Inside each swinging gripper arm, two plates stand 16 mm apart, and each carries a bronze bush whose flange, 12.7 mm across and 1.6 mm thick, faces the other. A 6.35 mm pivot bolt is later pushed through both bushes from outside, where nobody can reach in to line things up, so the part between the flanges must already sit on centre when the arm is closed. It keeps the flanges apart, sees wet leaves and slow swings of about 20°, and is needed twelve times a year.

The flanges are 12.8 mm apart, so the spacer measures 12.7 mm between its bearing faces. To stay on centre without the bolt, it has a recess at each end, 12.9 mm across and 0.8 mm deep, that drops over the flange. Its full length is then 14.3 mm, which still clears both plates.

The 6.5 mm bore passes the bolt freely, and a 0.5 mm chamfer at each mouth leads the bolt's tip in. An outside diameter of 15.9 mm leaves a 1.5 mm rim round the recesses.

Acetal runs dry against bronze and does not swell much in water. It is turned from bar: one end is recessed before parting off, the other after facing.

The part in CadQuery (millimetres):

```python
"""Arm spacer."""

import cadquery as cq

LEAD_IN = 0.5  # chamfer of turned ends and seats
SPACER_D = 15.9
SPACER_L = 12.7
SPACER_BORE = 6.5
SPACER_RECESS = (12.9, 0.8)  # the spacer inside an arm is captive on the bushes' flanges
ARM_SPACER_L = SPACER_L + 2 * SPACER_RECESS[1]

spacer = (
    cq.Workplane("XY")
    .circle(SPACER_D / 2)
    .extrude(ARM_SPACER_L)
    .faces("<Z")
    .workplane()
    .cboreHole(SPACER_BORE, *SPACER_RECESS)
    .faces(">Z")
    .workplane()
    .cboreHole(SPACER_BORE, *SPACER_RECESS)
    .edges("%CIRCLE")
    .edges(cq.selectors.RadiusNthSelector(0))
    .chamfer(LEAD_IN)
)

result = spacer
```
